A folded steel crossbar spans the front of our tractor at waist height. Close its top, and give both emergency stop buttons a firm place at its ends.

In x from the nose, y from the centre line (right positive) and z from the ground: the crossbar's arms have inner faces at y ±430 and end at z 1,040. The back of its sloping front sheet reaches about x 113 just under that height. The buttons need 22 mm panel holes at x 163, y ±390; people hit them with up to 300 N. A camera post, 20 wide, comes up behind the front sheet at y −184 and fills the space back to x 118. Its 4 mm lead passes at x 131 and must not chafe. Number needed: 150 a year.

A blow on a button is the only real load. The plate is 3 mm S235, laser cut and welded to the arms. If the nearer arm alone held it, 300 N at 40 mm would give 12 N m over the 116 mm edge that meets the arm, or 69 MPa.

That is why the ends are wide, from x 116 to 238. Between them, where no button is hit, the plate narrows to a strip of 48.

The button holes are 22.3. A notch 22 wide and open to the front, back to x 120, clears the camera post. Behind it a 10 mm hole takes a grommet for the lead. Buttons, post and lead are all that pass through the plate, so it has no other openings: a spare 10 mm hole or a 12 × 20 window would only open a top that should be closed.

The part in build123d (millimetres):

```python
"""Crossbar top. x and y are as in the brief; z 0 is the plate's upper face, 1,040 above the ground."""

import math
from build123d import *

HANDS = (-1, 1)


def sin(angle):
    return math.sin(math.radians(angle))


def tan(angle):
    return math.tan(math.radians(angle))


def both(size, middle=0):
    return (middle - size, middle + size)


def pairs(points):
    """Each point on the left and on the right."""
    return [(p[0], hand * p[1]) for p in points for hand in HANDS]


def whole(half):
    """An outline from its half on the +y side."""
    return [*half, *[(p[0], -p[1], *p[2:]) for p in reversed(half) if p[1]]]


HALF = 430
BAR_TOP_T = 3
BAR_TOP_HALF = [(116, HALF - 6), (122, HALF), (238, HALF), (238, 340, 5), (164, 254, 5)]
STOP_AT = (163, 390)
CAMERA_Y = -184
CAMERA_LEAD_X = 131


def rounded_line(corners, closed=False):
    """Lines through corners (u, v, size): a positive size is a radius, a negative one a chamfer."""
    points = [Vector(*c[0]) if isinstance(c[0], tuple) else Vector(c[0], c[1]) for c in corners]
    sizes = [c[1] if isinstance(c[0], tuple) else c[2] if len(c) > 2 else 0 for c in corners]
    runs = []
    for k, (p, size) in enumerate(zip(points, sizes)):
        a, b = (points[k - 1] - p).normalized(), (points[(k + 1) % len(points)] - p).normalized()
        half = a.get_angle(b) / 2
        if size > 0:
            runs.append((p + a * (size / tan(half)), p + (a + b).normalized() * (size / sin(half) - size), p + b * (size / tan(half))))
        else:
            runs.append((p - a * size, p - b * size) if size else (p,))
    edges = []
    for k, run in enumerate(runs):
        if len(run) > 1:
            edges.append(Edge.make_three_point_arc(*run) if len(run) == 3 else Edge.make_line(*run))
        following = runs[(k + 1) % len(runs)][0]
        if (closed or k < len(runs) - 1) and (following - run[-1]).length > 1e-6:
            edges.append(Edge.make_line(run[-1], following))
    return Wire(edges)


def outline(corners, mode=Mode.ADD):
    """A polygon with rounded or chamfered corners."""
    face = Face(rounded_line(corners, closed=True))
    add(face if face.normal_at().Z > 0 else -face, mode=mode)


def panel(u0, u1, v0, v1, radius=0, mode=Mode.ADD):
    outline([(u0, v0, radius), (u1, v0, radius), (u1, v1, radius), (u0, v1, radius)], mode)


def holes(d, points):
    with Locations(*points):
        Circle(d / 2, mode=Mode.SUBTRACT)


with BuildPart() as top:
    with BuildSketch():
        outline(whole(BAR_TOP_HALF))
        holes(22.3, pairs([STOP_AT]))
        holes(10, [(CAMERA_LEAD_X, CAMERA_Y)])
        panel(105, 120, *both(11, CAMERA_Y), 1.5, Mode.SUBTRACT)  # the camera's stalk
    extrude(amount=-BAR_TOP_T)

result = top.part
```
